An underwater vehicle fires two small torpedoes with compressed air, each from its own barrel.

- Torpedo: 19.4 mm diameter, 136 mm long. An O-ring of 1.8 mm sits in a 17 mm groove, 56 mm from the tail. It must seal, and hold the torpedo until firing.
- Air: 8 bar through a G1/8 fitting on the barrel's axis at the back.
- Mounting: against the flat underside of a 40 mm wide bar, by two M4 screws from above, 20 mm apart along the barrel.
- Loading: by hand, often under water. Trapped water must get out, and a slow air leak must not push the torpedo forward.
- Unloading: two fingers must be able to draw the torpedo out by its body.

Recoil is 251 N. Two barrels a year.

The barrel needs a flat top and a straight bore, so it starts as 30 mm square 6061-T6 bar, sawn to 190 mm and bored on the lathe. Its outside faces stay as they come; only the four long edges, nearly sharp on such bar, are milled to a 3 mm radius.

The bore is 20 mm. The ring stands 20.6 mm across in its groove, so it is lightly squeezed and grips. The 5 mm wall sees 0.8 x 10 / 5 = 1.6 MPa.

The bore stops 60 mm from the back. Only an 8.8 mm air passage runs through that breech, so there is 10.6 mm of metal above it for the blind M4 threads. Over the bore there would be 5 mm.

A notch 18 mm high and 26 mm deep crosses the muzzle for two fingers. The last 27 mm are opened to 22 mm, so the ring is free before it reaches the notch's edges.

A 1 mm hole underneath, 4 mm in front of the bore's floor, lets out trapped water and bleeds off a leak.

The part in build123d (millimetres):

```python
"""Barrel. The origin is the middle of the breech's back face."""

from build123d import *

AFT = (0, 1, 0)
UP = (0, 0, 1)
DOWN = (0, 0, -1)
PITCH = {3: 0.5, 4: 0.7, 5: 0.8, 6: 1.0}
BELOW = (Align.CENTER, Align.CENTER, Align.MAX)


def grid(xs, ys, zs):
    return [(x, y, z) for x in xs for y in ys for z in zs]


BARREL = 30
BARREL_LENGTH = 190
BARREL_R = 3
CALIBRE, BARREL_DEPTH, BARREL_SCREWS, BARREL_THREAD = 20, 130, (-30, -50), 7.5
AIR_PORT = 9.728
AIR_PASSAGE = 8.8
AIR_THREAD = 8
BLEED, BLEED_Y = 1, -64  # lets the water out behind a torpedo as it is loaded, and keeps that room at the pool's pressure
MUZZLE, MUZZLE_DEPTH, NOTCH, NOTCH_DEPTH = 22, 27, 18, 26  # two fingers draw a torpedo by its body; its ring passes clear of the notch


def at(point, way=UP, x=None):
    return Plane(origin=point, z_dir=way, x_dir=x).location


def outline(points, corner=0, plane=Plane.XY):
    with BuildSketch(plane) as sketch:
        with BuildLine():
            Polyline(*points, close=True)
        make_face()
        if corner:
            fillet(sketch.vertices(), corner)
    return sketch.sketch


def turn(points, axis=Axis.Y, mode=Mode.ADD):
    """Revolves a half section of (radius, place along the axis)."""
    revolve(outline(points, plane=Plane.XY if axis == Axis.Y else Plane.XZ), axis, mode=mode)


def drill(points, way, d, depth):
    """Holes into a face that looks along way."""
    with Locations(*[at(p, way) for p in points]):
        Cylinder(d / 2, depth, align=BELOW, mode=Mode.SUBTRACT)


def core_depth(m, depth):
    return round(depth + 1.5 * PITCH[m] + 0.1, 1)


def tap(points, way, m, depth):
    """Blind threads, with the tap drill running on beyond them."""
    drill(points, way, m, depth)
    drill(points, way, m - PITCH[m], core_depth(m, depth))


BARREL_TAPS, BLEED_AT = grid([0], BARREL_SCREWS, [BARREL / 2]), [(0, BLEED_Y, -BARREL / 2)]
BARREL_BORE = [(d / 2, y - BARREL_LENGTH) for d, y in ((MUZZLE, 0), (MUZZLE, MUZZLE_DEPTH), (CALIBRE, MUZZLE_DEPTH + 3), (CALIBRE, BARREL_DEPTH))]

with BuildPart() as barrel:
    with BuildSketch(Plane.XZ):
        RectangleRounded(BARREL, BARREL, BARREL_R)
    extrude(amount=BARREL_LENGTH)
    turn([(0, -BARREL_LENGTH), *BARREL_BORE, (0, BARREL_BORE[-1][1])], mode=Mode.SUBTRACT)
    with BuildSketch(Plane.YZ), Locations((-BARREL_LENGTH, 0)):
        SlotOverall(2 * NOTCH_DEPTH, NOTCH)
    extrude(amount=BARREL, both=True, mode=Mode.SUBTRACT)
    drill([(0, 0, 0)], AFT, AIR_PASSAGE, BARREL_LENGTH)
    drill([(0, 0, 0)], AFT, AIR_PORT, AIR_THREAD)
    drill(BLEED_AT, DOWN, BLEED, BARREL / 2)
    tap(BARREL_TAPS, UP, 4, BARREL_THREAD)

result = barrel.part
```
